The last pinion in a small servo's gear train drives the output gear. Heights are from its lower end face.

- It turns on a fixed hardened pin of 1.48 mm diameter, greased, at up to 178 rpm. Another gear's face lies at 0 and a brass bush at 6.85 mm.
- Output gear: 32 teeth, module 0.5, 20°, shift −0.4, 11.0 mm away, from 0 to 3.9 mm. It takes 98 N at stall.
- A brass wheel with a plain 6.0 mm bore, 2.3 mm thick, drives the pinion with 0.33 N m and must turn with it. The wheel takes 46 N at its rim, to the same side as the load from the output gear.
- That wheel overlaps the output gear and must pass 0.4 mm above it.
- 100,000 a year.

With 32 teeth at 11.0 mm centres, the pinion has 12. That few would be undercut, so they are shifted by +0.4; about 0.3 is the least that avoids it. Its teeth work 2.7 times as often as the output gear's, so the piece is alloy steel, turned from bar and hobbed.

The full teeth are 4.3 mm long: 3.9 mm of mesh and the 0.4 mm gap under the wheel. Above that the same teeth are turned down to 6.06 mm over 2.3 mm. Their tips bite 0.03 mm into the wheel's bore and the shoulder sets its height. At 0.33 N m the twelve tips press on the brass with about 130 MPa.

The length is 6.6 mm, which leaves 0.25 mm of end play. The 1.5 mm bore runs with 0.02 mm of play and has a 0.3 mm lead-in at each end. Its pressure on the pin is 144 N / (1.5 × 6.0 mm), or 16 MPa.

The part in CadQuery (millimetres):

```python
"""Third pinion."""

import math
import cadquery as cq

LEAD_IN = 0.3
STAGE_4 = (0.5, 12, 32, 0.04)
PRESSURE_ANGLE, SHIFT, PINION_THINNING = 20, 0.4, 0.015  # the rest of the backlash comes off the wheel's teeth
MIDDLE_BORE = 1.5
PRESS = 0.06  # interference of a pinion's stub teeth in its wheel
WHEEL_GAP = 0.4  # between wheels that overlap
EDGE = 0.1  # broken edge of small turned pieces
FIRST_FACE, SECOND_FACE, THIRD_FACE, OUTPUT_FACE = 1, 1.2, 2.3, 3.9
THIRD_BORE = 6
FIRST_Z = 26.1
SECOND_Z = FIRST_Z + FIRST_FACE + WHEEL_GAP
THIRD_Z = SECOND_Z + SECOND_FACE + WHEEL_GAP
HAT_TOP_Z = THIRD_Z + OUTPUT_FACE
TRAIN_TOP = HAT_TOP_Z + WHEEL_GAP + THIRD_FACE


def tan(degrees):
    return math.tan(math.radians(degrees))


def cos(degrees):
    return math.cos(math.radians(degrees))


def turned(profile):
    """A solid of revolution about z from (radius, z) corners."""
    return cq.Workplane("XZ").polyline(profile).close().revolve(360, (0, 0), (0, 1))


def tip_radius(module, teeth, shift, *_):
    return module * (teeth / 2 + 1 + shift)


def tooth_gap(module, teeth, shift, backlash, angle=PRESSURE_ANGLE):
    """The room between two involute teeth, centred on x and open past the tips."""
    pitch = module * teeth / 2
    base, root, tip = pitch * cos(angle), pitch + module * (shift - 1.25), tip_radius(module, teeth, shift) + 0.02

    def flank(r, side):
        lean = math.acos(min(base / r, 1))
        tooth = (module * (math.pi / 2 + 2 * shift * tan(angle)) - backlash) / (2 * pitch) + tan(angle) - math.radians(angle) - math.tan(lean) + lean
        return r * math.cos(math.pi / teeth - tooth), side * r * math.sin(math.pi / teeth - tooth)

    lower, upper = [[flank(base + (tip - base) * (k / 4) ** 1.5, side) for k in range(5)] for side in (-1, 1)]
    return (
        cq.Workplane("XY")
        .moveTo(*flank(root, -1))
        .lineTo(*lower[0])
        .spline(lower[1:], includeCurrent=True)
        .threePointArc((tip, 0), upper[-1])
        .spline(upper[-2::-1], includeCurrent=True)
        .lineTo(*flank(root, 1))
        .threePointArc((root, 0), flank(root, -1))
        .close()
    )


def half_tooth(teeth):
    return 180 / teeth


def pinion_of(stage):
    return stage[0], stage[1], SHIFT, PINION_THINNING


def gear(outside, bore, teeth):
    """A turned blank, from its outer and inner profiles (both from z = 0 upward), with hobbed teeth."""
    piece = turned(outside + bore[::-1])
    gap = tooth_gap(*teeth).extrude(outside[-1][1])
    count = teeth[1]
    for k in range(count):
        # a tooth stands on x
        piece = piece.cut(gap.rotate((0, 0, 0), (0, 0, 1), half_tooth(count) + k * 360 / count))
    return piece


def running_bore(d, length, below, above):
    """The bore for a gear pin, with a lead-in at each end."""
    return [(d / 2 + below, 0), (d / 2, below), (d / 2, length - above), (d / 2 + above, length)]


def pinion_blank(stage, stub_d, stub_l, length, bore, lead_in=LEAD_IN):
    """The teeth of the upper end are turned down to a stub, which bites into the wheel's bore."""
    r, stub = tip_radius(*pinion_of(stage)), (stub_d + PRESS) / 2
    return [(r, 0), (r, length - stub_l), (stub, length - stub_l), (stub, length - EDGE), (stub - EDGE, length)], running_bore(bore, length, lead_in, lead_in)


result = gear(*pinion_blank(STAGE_4, THIRD_BORE, THIRD_FACE, TRAIN_TOP - THIRD_Z, MIDDLE_BORE), pinion_of(STAGE_4))
```
